- Covers the top of a vertical pivot at the hip of a worn frame, and gives a passing cable a place to be tied down.
- Below it is a flat block, 40 wide and 90 long, with the pivot in its middle and M3 threads 32 mm in front of and behind the pivot.
- On the block lie a bush flange 35 across, a 30 mm washer and an M8 screw head. Together they rise 7.6 mm; washer and screw turn 20° each way.
- The cable is 4 mm thick and runs lengthwise over the top. The tie is 3.6 wide and 1.2 thick.
- Only tugs on the cable load it.
- Sleeves and hands brush against it; sweat and wiping.
- Quantity: 40 a year.

Nothing but a cable loads this cover, so thin printed PA12 will do, and at 40 a year it needs no tool.

It is as wide as the block, 78 long and 12 high. The hollow is 36 wide, which clears the 35 mm flange by half a millimetre a side, and 10 deep. Walls and roof are 2 mm. Front and rear stay solid for the two M3 screws, whose heads sink 8 mm and bear on 4 mm of nylon.

The tie needs something to go round. I cut a 4.6 x 2 mm opening through both side walls, right under the roof, so that the tie loops round the roof itself. It then hangs 1.2 mm into the hollow, at 8.8 above the block, and still clears the turning screw head at 7.6.

Corners of 4 mm radius and a 0.8 mm chamfer round the top keep it from catching on clothes.

The model, in FreeCAD:

```python
"""Hip cap."""

import FreeCAD as App
import Part
from FreeCAD import Vector

CLEAR = {2: 2.4, 2.5: 2.7, 3: 3.4, 4: 4.5, 5: 5.5, 6: 6.6, 8: 9}
TIE_W = 3.6
TIE_T = 1.2
BLOCK_W = 40
CAP_H, CAP_L, CAP_WALL, CAP_SCREW = 12, 78, 2, 32
Z = Vector(0, 0, 1)


def rounded_block(w, l, h, r):
    """A block centred on the origin in x and y, standing on z = 0, with its upright edges rounded."""
    block = Part.makeBox(w, l, h, Vector(-w / 2, -l / 2, 0))
    upright = [e for e in block.Edges if abs(e.CenterOfMass.z - h / 2) < 1e-4]
    return block.makeFillet(r, upright)


cap = rounded_block(BLOCK_W, CAP_L, CAP_H, 4)
cap = cap.makeChamfer(0.8, [e for e in cap.Edges if abs(e.CenterOfMass.z - CAP_H) < 1e-4])
cap = cap.cut(rounded_block(BLOCK_W - 2 * CAP_WALL, 2 * CAP_SCREW - 12, CAP_H - CAP_WALL, 2))

# the cable tie's tunnel
tunnel_w, tunnel_h = TIE_W + 1, TIE_T + 0.8
cap = cap.cut(Part.makeBox(BLOCK_W, tunnel_w, tunnel_h,
                           Vector(-BLOCK_W / 2, -tunnel_w / 2, CAP_H - CAP_WALL - tunnel_h)))

for s in (1, -1):
    at = Vector(0, s * CAP_SCREW, CAP_H)
    cap = cap.cut(Part.makeCylinder(CLEAR[3] / 2, CAP_H, at, -Z))
    cap = cap.cut(Part.makeCylinder(6.5 / 2, CAP_H - 4, at, -Z))  # counterbore

result = cap.removeSplitter()
Part.show(result)
```
